We need the base that holds one pedal actuator on an excavator's floor. Datum, in mm: free end x 0, centreline y 0.

- Floor: four M6 threads, 38.5 apart in x, 42 in y. Socket screws go in from above, heads flush, with 10 of adjustment along x. The plate is open up to x 68.
- Drive: four M5 screws from below at x 95.5 and 111.5, y ±13. Heads and their 9 x 1 sealing washers stay inside the plate.
- Pressed 4 mm dowels: (103.5, ±19.5), (83, 0), (167, 0).
- Cover: M4 screws from above at (83, ±19), (129, ±15), (167, ±15), entering up to 6.
- A gasket, x 75 to 177 and 56 wide, seals on top. Cover screws pass beside the plate beyond y ±32.

Loads: 31 N m about x, 1,000 N down. Mud and hose water; none may rise through the M4 threads. Under 0.35 kg. 200 a year.

The mass limit settles the material: about 97 cm³ weighs 0.26 kg in aluminium, 0.76 kg in steel. I mill it from 6061-T6 flat bar in two set-ups and anodise it.

It is 180 x 60 mm. The width leaves 2 mm beside the gasket and 2 mm to the cover screws' passage.

The screw heads set the thickness. An M5 head and its washer take 6 mm, so the counterbores are 6.5 mm deep. At 10 mm thick, 3.5 mm stays above them.

The M6 holes are slots with 12 mm of travel along x. Recesses 11 mm wide and 6 mm deep sink the heads flush, with 4 mm of metal below.

The M4 threads are blind, 7.1 mm deep. Their drill points end 0.8 mm above the underside, so no water rises through them. The dowel holes are reamed 0.02 mm under size for the press fit. A 3 mm hole lies at x 11.

The part in build123d (millimetres):

```python
"""Base plate."""

import math
from build123d import *

PITCH = {2.5: 0.45, 3: 0.5, 4: 0.7, 5: 0.8}
CLEAR = {2.5: 2.9, 3: 3.4, 4: 4.5, 5: 5.5}
LEAD = 0.4  # chamfer round the plate's outer edges, top and bottom
PRESS = 0.02
REAM_STOCK = 0.2
POINT = math.tan(math.radians(31))  # height of a drill's point over its radius
PLATE_L, PLATE_W, PLATE_T, PLATE_R = 180, 60, 10, 3
SLOTS = [(x, y) for x in (16, 54.5) for y in (-21, 21)]
SLOT_TRAVEL, SLOT_W, RECESS_W, RECESS_DEEP = 12, 6.6, 11, 6  # for M6 socket screws, ISO 4762
MARK_AT, MARK_D = (11, 0), 3
FOOT_SCREWS = [(x, y) for x in (95.5, 111.5) for y in (-13, 13)]  # M5
FOOT_BORE_D, FOOT_BORE_DEEP = 9.5, 6.5
FOOT_DOWELS = [(103.5, -19.5), (103.5, 19.5)]
DOWEL_D = 4
PLATE_DOWEL_DEEP = 6
FLOOR_X0, FLOOR_X1 = 83, 167
FLOOR_DOWELS = [(FLOOR_X0, 0), (FLOOR_X1, 0)]  # they centre the cover on the drive
FLOOR_SCREWS = [(FLOOR_X0, -19), (FLOOR_X0, 19)]  # M4
CARRIER_SCREWS = [(x, y) for x in (129, FLOOR_X1) for y in (-15, 15)]  # M4
FLOOR_TAP_DEEP, FLOOR_DRILL_DEEP = 7.1, 8.2  # blind, so that no water rises through them


def turned(outline):
    """A solid of revolution about z, from (diameter, z) round its half section."""
    with BuildPart(mode=Mode.PRIVATE) as solid:
        with BuildSketch(Plane.XZ):
            with BuildLine():
                Polyline(*[(d / 2, z) for d, z in outline], close=True)
            make_face()
        revolve(axis=Axis.Z)
    return solid.part


def blind_hole(d, deep, drill, drill_deep):
    """A tapped or reamed hole down from z = 0, with its drill's further depth and point."""
    return turned([(0, 0), (d, 0), (d, -deep), (drill, -deep), (drill, -drill_deep), (0, -drill_deep - drill / 2 * POINT)])


with BuildPart() as plate:
    with BuildSketch():
        RectangleRounded(PLATE_L, PLATE_W, PLATE_R, align=(Align.MIN, Align.CENTER))
        with Locations(*SLOTS):
            SlotCenterToCenter(SLOT_TRAVEL, SLOT_W, mode=Mode.SUBTRACT)
        with Locations(MARK_AT):
            Circle(MARK_D / 2, mode=Mode.SUBTRACT)
    extrude(amount=PLATE_T)
    chamfer([edge for face in plate.faces().filter_by(Axis.Z) for edge in face.outer_wire().edges()], LEAD)
    with BuildSketch(Plane.XY.offset(PLATE_T)):
        with Locations(*SLOTS):
            SlotCenterToCenter(SLOT_TRAVEL, RECESS_W)
    extrude(amount=-RECESS_DEEP, mode=Mode.SUBTRACT)
    with Locations(*[Location((x, y, 0), (180, 0, 0)) for x, y in FOOT_SCREWS]):
        CounterBoreHole(CLEAR[5] / 2, FOOT_BORE_D / 2, FOOT_BORE_DEEP)
    with Locations(*[(x, y, PLATE_T) for x, y in FLOOR_SCREWS + CARRIER_SCREWS]):
        add(blind_hole(4, FLOOR_TAP_DEEP, 4 - PITCH[4], FLOOR_DRILL_DEEP), mode=Mode.SUBTRACT)
    with Locations(*[(x, y, PLATE_T) for x, y in FOOT_DOWELS + FLOOR_DOWELS]):
        add(blind_hole(DOWEL_D - PRESS, PLATE_DOWEL_DEEP, DOWEL_D - REAM_STOCK, PLATE_DOWEL_DEEP + 1), mode=Mode.SUBTRACT)

result = plate.part
```
